On top of a hollow pedestal, 92.5 x 38 mm, a hand-moved desktop arm needs a deck for its base servo and its circuit board.

Datum: base axis, vertical, at the pedestal's top. The pedestal spans x = -79 to 13.5, y = ±19.

- Pedestal: 1.8 mm pilot holes, 5.3 mm deep, at x = 5 and -28.5, y = ±15.6.
- Servo: stands upright with its underside at z = 5.5, spanning x = -24.5 to 9.5, y = ±10. Holes for 2 mm screws in the underside at x = 7.5 and -22.5, y = ±8. Two plugs, 9.5 mm wide, leave downward at x = -10.3, y = ±7.9.
- Board: 42 x 33 mm, centred at x = -56.5, holes on 37 x 28 mm. Solder tails reach 2 mm below it.
- The stretched arm's weight tips the servo with 0.3 N m; a sideways push on the raised arm, with 1.8 N m.
- 1,500 a year, indoors.

The servo's screws and plugs are all underneath, so the servo goes onto the plate first and the plate then goes onto the pedestal. That order needs room below the deck. The plate is 5.5 mm high with a hollow underside, which leaves a 2.5 mm deck and 3 mm for the 1.3 mm screw heads. Two openings, 10.6 mm wide, let the plugs and leads through.

Lips 2 mm high at both ends of the servo locate it with 0.1 mm of play. Tipped sideways over its edge, the servo pulls its two far screws with 1800 × 18 / 656 = 49 N each. Square bosses carry the pedestal screws' clamping force straight down.

Four posts lift the board 7 mm above the deck, clear of its solder tails. Their pilot holes suit 2.5 mm tapping screws. A cross rib under the board supports the deck there.

Every feature opens up or down, so PC-ABS is moulded in a plain two-part tool without slides.

CAD program (CadQuery, mm):

```python
"""Leader plate. Origin on the top of the pedestal."""

import math
import cadquery as cq

WALL, RIB, DRAFT, FINE_DRAFT = 2.5, 1.6, 1, 0.6
SLIP = 0.1
LEAD_IN = 0.4
CLEAR_2 = 2.2
PILOT_25 = 2.0
SPOT_D, SPOT_H = 5.4, 0.6  # spot faces that let a screw reach two diameters deep
NOSE = 9.5
TAIL = 24.5
HALF = 10
HOLES = [(x, y) for x in (7.5, -22.5) for y in (-8, 8)]
SOCKET = (-10.3, 7.9, -9)
PLUG_WAY = 10.6
POST_D = 5.4
POST_PILOT = 7.3
DRIVER_HOLES = [(x, y) for x in (-18.5, 18.5) for y in (-14, 14)]
PEDESTAL_X, PEDESTAL_HALF, PEDESTAL_H = (-79, 13.5), 19, 46
LEADER_DECK = PEDESTAL_H + 5.5
LEADER_DRIVER_AT, LEADER_DRIVER_Z = (-56.5, 0), 58.5
PLATE_SCREWS = [(x, y) for x in (5, -28.5) for y in (-15.6, 15.6)]
FAR = 60


def lean(depth, angle=DRAFT):
    return depth * math.tan(math.radians(angle))


def panel(u0, u1, v0, v1):
    return cq.Sketch().push([((u0 + u1) / 2, (v0 + v1) / 2)]).rect(u1 - u0, v1 - v0).reset()


def level(z):
    return cq.Workplane("XY", origin=(0, 0, z))


def from_above(z):
    return cq.Workplane(cq.Plane(origin=(0, 0, z), xDir=(1, 0, 0), normal=(0, 0, -1)))


def spots(z, points, shape):
    return level(z).pushPoints(points).eachpoint(lambda loc: shape.moved(loc), True)


def cored_hole(diameter, depth):
    """The hole that a tapered core pin leaves, with a lead-in for its screw."""
    top, down = cq.Vector(0, 0, 0), cq.Vector(0, 0, -1)
    draft = lean(depth / 2, FINE_DRAFT)
    core = cq.Solid.makeCone(diameter / 2 + draft, diameter / 2 - draft, depth, top, down)
    return core.fuse(cq.Solid.makeCone(diameter / 2 + 0.3, diameter / 2 - 0.1, LEAD_IN, top, down))


def seat(body, z, u0, u1, v0, v1, depth):
    """Cuts a servo's seat, of these sizes at its floor, with draft and a lead-in."""
    draft = lean(depth, FINE_DRAFT)
    for grow, deep, angle in ((draft, depth, FINE_DRAFT), (draft + LEAD_IN, LEAD_IN + 0.1, 45)):
        mouth = panel(u0 - grow, u1 + grow, v0 - grow, v1 + grow)
        body = body.cut(from_above(z).placeSketch(mouth).extrude(deep, taper=angle))
    return body


deck, post = LEADER_DECK - PEDESTAL_H, LEADER_DRIVER_Z - PEDESTAL_H
posts = [(LEADER_DRIVER_AT[0] - u, -v) for u, v in DRIVER_HOLES]

plate = (
    level(0)
    .placeSketch(panel(*PEDESTAL_X, -PEDESTAL_HALF, PEDESTAL_HALF).vertices().fillet(1.5))
    .extrude(deck, taper=DRAFT)
)

# hollow underneath
hollow = (
    panel(PEDESTAL_X[0] + 2, PEDESTAL_X[1] - 2, -PEDESTAL_HALF + 2, PEDESTAL_HALF - 2)
    .push(PLATE_SCREWS)
    .rect(6, 6, mode="s")
    .reset()
    .push([(-56, 0)])
    .rect(RIB, 2 * FAR, mode="s")
    .reset()
)
plate = plate.cut(level(0).placeSketch(hollow).extrude(deck - WALL, taper=DRAFT))

pillar = cq.Solid.makeCone(POST_D / 2, POST_D / 2 - lean(post - deck), post - deck)
plate = plate.union(spots(deck, posts, pillar))
plate = plate.cut(spots(post, posts, cored_hole(PILOT_25, POST_PILOT)))

# lips that locate the servo
lips = panel(-TAIL - 2.2, NOSE + 2.2, -HALF, HALF)
plate = plate.union(level(deck).placeSketch(lips).extrude(2, taper=DRAFT))
plate = seat(plate, deck + 2, -TAIL - SLIP, NOSE + SLIP, -FAR, FAR, 2)

plate = plate.cut(level(deck).pushPoints(HOLES).circle(CLEAR_2 / 2).extrude(-deck))
plate = plate.cut(level(deck).pushPoints(PLATE_SCREWS).circle(SPOT_D / 2 - 0.4).extrude(SPOT_H, both=True))
plate = plate.cut(spots(deck - SPOT_H, PLATE_SCREWS, cored_hole(CLEAR_2 + 0.2, deck - SPOT_H)))

# notches for the leads of the base servo
notches = (
    level(deck - WALL)
    .pushPoints([(SOCKET[0], s * 11) for s in (1, -1)])
    .rect(PLUG_WAY, 11)
    .extrude(WALL)
    .edges("|Z")
    .fillet(0.6)
)
plate = plate.cut(notches)

result = plate
```
